A small indoor desk robot arm needs a base that holds its bearing pack 29 mm above a wooden board and leads a tilting moment of 1.2 N m into that board; we build 30 a year. The pack is two cross-shaped plates, 104.6 mm across their arms and 17 mm high together, held by four 2.9 mm tapping screws on a 44 mm radius that reach 8 mm below it. Six screws then go in from below, after them a servo that hangs 28.5 mm under the pack, and last its own four screws; the servo's flat lead with an 8 x 3 mm plug must get out. A turntable 120 mm across turns 46.5 mm above the board, which takes 4 mm countersunk wood screws and ends 46 mm from the turning axis on one side and 80 mm on the other.

The pack wants a round housing and the board wants a wide foot, so the base is a drum on a flange, printed in PLA in one piece, flange down.

- The drum is 110 mm outside with a 2.5 mm wall. Its 105 mm bore centres the plates with 0.2 mm all round.
- It is 46 mm high, so its rim lies 0.5 mm under the turntable and stops it if it tips.
- Four 8 mm pillars, webbed to the wall, carry the pack at 29 mm. Their 2.3 mm pilots are 10 mm deep for the 8 mm of screw.
- The floor has a 97 mm opening, through which servo and screws go in.
- A 9 x 5 mm opening in the wall passes the plug.
- The 4 mm flange has three lobes with screws at 68 mm radius. They sit 12 mm inside both board edges and span 102 mm, so tilt pulls one screw with about 12 N.

CAD program (CadQuery, mm):

```python
"""Base."""

from math import cos, radians, sin
import cadquery as cq

LEAD_IN = 0.4
GAP = 0.5  # between the servo and the board
M4_HOLE = 4.4
PILOT_29 = 2.3  # for tapping screws 2.9
SERVO_BELOW = 28.5
FLANGE_R, FLANGE_WAIST, FLANGE_T, LOBE_ANGLE, LOBE_R = 84, 60, 4, 44, 14
FOOT_SCREW_R, FOOT_SCREW_ANGLE = 68, 90
DRUM_D, DRUM_H = 110, 46
DRUM_WALL, DRUM_FLOOR, FLOOR_HOLE = 2.5, 2, 97
LEAD_HOLE, LEAD_HOLE_ANGLE, LEAD_HOLE_Z = (9, 5), 160, 8
BASE_SERVO_Z = GAP + SERVO_BELOW
DECK_SCREW_R = 44
DECK_BOSS_D = 8


def polar(r, angle):
    return (r * cos(radians(angle)), r * sin(radians(angle)))


FOOT_SCREWS = [polar(FOOT_SCREW_R, FOOT_SCREW_ANGLE + 120 * k) for k in range(3)]
DECK_SCREWS = [polar(DECK_SCREW_R, 45 + 90 * k) for k in range(4)]

bore_r = DRUM_D / 2 - DRUM_WALL

# Flange: three lobes with hollow sides
flange = cq.Sketch()
for k in range(3):
    a = FOOT_SCREW_ANGLE + 120 * k
    flange = flange.arc(*[polar(FLANGE_R, a + side * LOBE_ANGLE / 2) for side in (-1, 0, 1)])
    flange = flange.arc(
        polar(FLANGE_R, a + LOBE_ANGLE / 2),
        polar(FLANGE_WAIST, a + 60),
        polar(FLANGE_R, a + 120 - LOBE_ANGLE / 2),
    )
flange = flange.assemble().vertices().fillet(LOBE_R)
base = cq.Workplane("XY").placeSketch(flange).extrude(FLANGE_T)

# Drum
base = (
    base.union(cq.Workplane("XY").circle(DRUM_D / 2).extrude(DRUM_H))
    .edges("%CIRCLE")
    .filter(lambda e: abs(2 * e.radius() - DRUM_D) < 1e-4 and abs(e.Center().z - FLANGE_T) < 1e-4)
    .fillet(2)
)
base = (
    base.cut(cq.Workplane("XY", origin=(0, 0, DRUM_FLOOR)).circle(bore_r).extrude(DRUM_H))
    .faces(">Z")
    .edges(cq.selectors.RadiusNthSelector(0))
    .chamfer(LEAD_IN)
)

# The floor is open: servo and screws go in from below
base = base.cut(cq.Workplane("XY").circle(FLOOR_HOLE / 2).extrude(DRUM_H))

# Pillars for the bearing pack
rib = bore_r - DECK_SCREW_R + DRUM_WALL / 2
pillars = (
    cq.Workplane("XY")
    .pushPoints(DECK_SCREWS)
    .circle(DECK_BOSS_D / 2)
    .extrude(BASE_SERVO_Z)
    .union(
        cq.Workplane("XY")
        .polarArray(DECK_SCREW_R + rib / 2, 45, 360, 4)
        .rect(rib, DECK_BOSS_D)
        .extrude(BASE_SERVO_Z)
    )
)
base = (
    base.union(pillars)
    .copyWorkplane(cq.Workplane("XY", origin=(0, 0, BASE_SERVO_Z)))
    .pushPoints(DECK_SCREWS)
    .hole(PILOT_29, 10)
)

# Way out for the lead and its plug
lead_plane = cq.Plane(
    origin=(*polar(bore_r - 1, LEAD_HOLE_ANGLE), LEAD_HOLE_Z + 1),
    xDir=(0, 0, 1),
    normal=(*polar(1, LEAD_HOLE_ANGLE), 0),
)
lead_hole = cq.Sketch().rect(LEAD_HOLE[1], LEAD_HOLE[0]).vertices().fillet(1)
base = base.cut(cq.Workplane(lead_plane).placeSketch(lead_hole).extrude(DRUM_WALL + 2))

base = (
    base.copyWorkplane(cq.Workplane("XY", origin=(0, 0, FLANGE_T)))
    .pushPoints(FOOT_SCREWS)
    .cskHole(M4_HOLE, 8, 90)
)

result = base
```
